A robot joint has a thin plastic cap over its electronics. This part keeps dust and splashes (IP54) out of the seam between cap and housing.
- Housing: a Ø117 barrel cut off 20° from square, so its end face is an oval of 124.5 × 117 mm. The wall there is 4.2 to 4.7 mm thick.
- Cap: a rebate runs round its edge, with its outer wall 0.1 mm outside the barrel. Its roof is a little over 2 mm wide and parallel to the housing's face.
- Four M3 screws pull the cap down onto fixed pillars, which leave 2.0 mm between roof and face.
- The cap must not bulge between its screws.
- The cap comes off for service and goes back on.
- 9,000 a year.

The pillars fix the gap at 2.0 mm, so thickness alone sets the squeeze. I take 3 mm closed-cell foam, pressed by a third. Solid rubber squeezed that far would push hard on a thin cap held at only four points.

The outline follows the slanted cut: 124.5 × 117 mm outside, so the gasket drops into the rebate and the rebate's wall centres it. The strip is 3.2 mm wide on the short axis and 3.4 mm at the long ends. That covers the whole roof, and its inner edge stays 1 mm or more back from the inside of the housing's wall.

It is flat and of one thickness, so a steel-rule die cuts it from sheet in one stroke, without a mould. It lies loose and can be replaced whenever the cap is off.

The model, in build123d:

```python
"""Large gasket."""

import math
from build123d import *

class Large:
    """The module of base, shoulder and elbow."""

    name = "Large"
    r, out, port, wall = 58.5, 65, 70.85, 4.5  # barrel radius; output face and port face from the origin
    blend = (3, 24)  # between barrel and port: at the crotch, at the flank
    rim, slant, lip = 40, 20, 3  # the cap's slanted edge
    crown = [(2, 58.5, 20), (22, 55, 5), (27.2, 53.5, 0), (27.5, 40, 0)]  # control rows of the cap's curve: height over the rim, radius, tilt
    flange_t, gap, ring_d, slide_t, ring_play = 3, 4.5, 112.7, 0.7, 0.9  # the seam; the play lets the PTFE grow by 70 K
    bolt, bolt_l, bolt_r, bolt_step, twist, spigot_d, spigot_l = 4, 12, 51.5, 30, 9, 93, 7  # ten M4 in twist-lock slots
    gear_d, gear_z, gear_w, spline_d, spline_w, flex_d = 110, -24, 18, 85, 10, 62  # size 25 hat-type unit
    gear_bolts, gear_bolt_l, outer_r, inner_r = 12, 25, 51, 38.5
    bearing, journal, seat_d, tube_bearing, tube_seat_d = "6805", 25, 37, "6702", 21
    cam_d, rotor_seat, tail_d, shaft_bore, tube_d = 27, 24, 20, 17, 15
    stator_d, rotor_d, stack, turns = 85, 58, (-11, 7), 4.5
    star_r, catch_r, hub_d, disc_d, magnet_d = 31, 29, 30, 44, 30
    seal_d, retainer_r, retainer_screws, journal_groove_d, relief_ring = 34, 23.5, (0, 90, 180, 270), 23.9, 85
    brake_spring, bearing_spring = (20.4, 28.8, 0.6, 1.55), (30, 36.5, 0.5, 2.6)  # bore, diameter, thickness, free height
    spring_h, clip_t, groove_d = 1, 1.2, 19  # the brake spring as fitted, under a DIN 471 circlip
    post_r, posts = 48.5, (45, 135, 225, 315)  # cap screws, and the posts under them
    plate_r, flat_r, flat_at, pillar_l, port_floor = 53, 42, 90, 17, 22
    boss_r, grease_r, sleeve = 48, 28.5, 4.5


class Small:
    """The module of the three wrist joints."""

    name = "Small"
    r, out, port, wall = 38, 48, 46.65, 2.5
    blend = (3, 22)
    rim, slant, lip = 28.5, 18, 3
    crown = [(2, 38, 18), (24, 36, 3), (27.8, 36.5, 0), (28, 25, 0)]
    flange_t, gap, ring_d, slide_t, ring_play = 2.5, 3.5, 72.7, 0.6, 0.6
    bolt, bolt_l, bolt_r, bolt_step, twist, spigot_d, spigot_l = 3, 8, 32.5, 36, 11, 57, 6  # eight M3 in twist-lock slots
    gear_d, gear_z, gear_w, spline_d, spline_w, flex_d = 70, -19, 14, 50, 7, 36  # size 14 hat-type unit
    gear_bolts, gear_bolt_l, outer_r, inner_r = 8, 20, 32, 22
    bearing, journal, seat_d, tube_bearing, tube_seat_d = "6804", 20, 32, "6701", 18
    cam_d, rotor_seat, tail_d, shaft_bore, tube_d = 22, 19, 17, 14, 12
    stator_d, rotor_d, stack, turns = 50, 28, (-7, 4), 3.5
    star_r, catch_r, hub_d, disc_d, magnet_d = 21.5, 19.5, 27, 32, 24
    seal_d, retainer_r, retainer_screws, journal_groove_d, relief_ring = 28, 20.5, (0, 120, 240), 19, 51
    brake_spring, bearing_spring = (17.4, 25.8, 0.4, 1), (25, 31.5, 0.35, 2.6)
    spring_h, clip_t, groove_d = 0.6, 1, 16.2
    post_r, posts = 28.5, (60, 180, 300)
    plate_r, flat_r, flat_at, pillar_l, port_floor = 32.5, 26.5, 120, 13, 13
    boss_r, grease_r, sleeve = 29, 17, 3


NECK = 0.25  # ports and flange rims are this much under the barrel's radius
BEARING_W = 7
SPRING_ROOM = 1.5
RECESS, RETAINER_T, RETAINER_RIM, NIP = 1.5, 2.3, 3.7, 0.05  # the rear bearing's retainer, which meets the outer ring just before the bulkhead
WEB = 3.5  # the bulkhead
GASKET_T = 3
WASHER_T = 1
STAR_T = 2
DISC_Z = 11.5
DISC_T = 1
TUBE_BEARING_W = 4
READER_H = 3
READER_GAP = 1
MAGNET_HUB_H = 4.5
MAGNET_T = 3
MAGNET_GAP = 3
PLATE_T, SPACER_L, BOARD_T = 3, 6, 1.6
TUBE_STOP = 1
for s in (Large, Small):  # the heights that follow, from the output end to the cap
    s.neck = s.r - NECK
    s.rim_top = -s.out + s.flange_t
    s.end = s.rim_top + s.gap
    s.hub_face = -s.out + BEARING_W
    s.screw_seat = s.hub_face - 8
    s.floor = s.gear_z + WEB
    s.brake = s.stack[1] + s.turns + 1
    s.clip = s.brake + 2 * WASHER_T + STAR_T + s.spring_h
    s.hub = s.clip + s.clip_t
    s.disc = s.brake + DISC_Z
    s.plate = s.disc + DISC_T + READER_GAP + READER_H
    s.board = s.plate + PLATE_T + SPACER_L
    s.magnet = s.board - MAGNET_GAP - MAGNET_T - MAGNET_HUB_H
    s.steady = s.magnet - TUBE_BEARING_W
    s.shaft_top = s.steady - 0.3
    s.spring_foot = s.clip - (s.brake_spring[3] + s.spring_h) / 2
    s.spring_floor = -s.out - SPRING_ROOM
    s.journal_clip = s.gear_z + BEARING_W
    s.retainer_d = 2 * (s.retainer_r + RETAINER_RIM)
    s.retainer_face = s.gear_z + RECESS - NIP - RETAINER_T
    s.flange_hub_r, s.relief_z = s.spline_d / 2 + 2, (s.rim_top + s.hub_face) / 2
    s.lip_r = ((s.ring_d + s.ring_play) / 2 + s.r) / 2 - s.ring_play / 8  # fitted and cold; it moves out to the middle of its face as the slide ring warms
    s.boss = s.board + BOARD_T + s.pillar_l
    s.tube = (-s.out - s.spigot_l + TUBE_STOP, s.board - MAGNET_GAP)
    s.reader_r = s.disc_d / 2 + 3
s = Large

stretch = 1 / math.cos(math.radians(s.slant))
with BuildPart() as seal:
    with BuildSketch():
        Ellipse(s.r * stretch, s.r)
        Ellipse((s.r - 3.2) * stretch, s.r - 3.2, mode=Mode.SUBTRACT)
    extrude(amount=GASKET_T)

result = seal.part
```
